A laser beam leaves a sewer camera through a small round spigot on an acrylic window. The spigot is 3.36 mm across and stands 0.5 mm proud of a flat face, which is the datum. Grit dragged past would chip its rim, so it needs a guard round it.

The guard must not shade the beam or stand higher than the spigot. There is free flat face out to 2.7 mm from the beam's axis. It seals nothing and carries no load but scraping. It stays in sewage for hours at a time, and must be fixed without stressing the acrylic. Two per head make 600 a year.

A plain ring is enough. It is turned from stainless 316 bar and parted off, since the steel has to resist both grit and sewage.

The bore is 3.4 mm, which leaves 0.04 mm on the diameter for adhesive. A press fit would put the acrylic spigot under lasting stress and could craze it. The ring is 0.5 mm long, so its front is level with the spigot: it takes the scrape without shading the beam.

Outside it measures 4.4 mm. The wall is then 0.5 mm, thick enough to turn and to handle with tweezers, and the ring stays 0.5 mm inside the edge of the flat face. The outer front edge has a 0.1 mm chamfer, so that it does not catch.

The part in build123d (millimetres):

```python
"""Laser collar. The beam runs along +x, and the window's flat face lies at x = 9.3."""

from build123d import *

WINDOW_FLOOR = 9.3
LASER_D = 4.4
LASER_FRONT = 9.8
COLLAR_BORE = 3.4
LASER_COLLAR = [(WINDOW_FLOOR, LASER_D / 2), (LASER_FRONT, LASER_D / 2, -0.1)], [(WINDOW_FLOOR, COLLAR_BORE / 2), (LASER_FRONT, COLLAR_BORE / 2)]


def outline(*corners):
    """A closed sketch through its corners."""
    area = sum(a[0] * b[1] - a[1] * b[0] for a, b in zip(corners, corners[1:] + corners[:1]))
    with BuildSketch() as sketch:
        Polygon(*[c[:2] for c in corners][:: 1 if area > 0 else -1], align=None)
        for a, b, size in (c for c in corners if len(c) == 3):
            corner = sketch.vertices().sort_by_distance((a, b, 0))[0]
            fillet(corner, size) if size > 0 else chamfer(corner, -size)
    return sketch.sketch


def section(outside, inside=None, axis=Axis.X):
    """The half section of a turned piece, laid on its axis."""
    inside = inside or [(outside[0][0], 0), (outside[-1][0], 0)]
    corners = [*outside, *inside[::-1]]
    if inside[0][0] != outside[0][0]:
        corners.append((outside[0][0], 0))
    return (Plane.XY if axis == Axis.X else Plane.ZX) * outline(*corners)


with BuildPart() as collar:
    revolve(section(*LASER_COLLAR), Axis.X)

result = collar.part
```
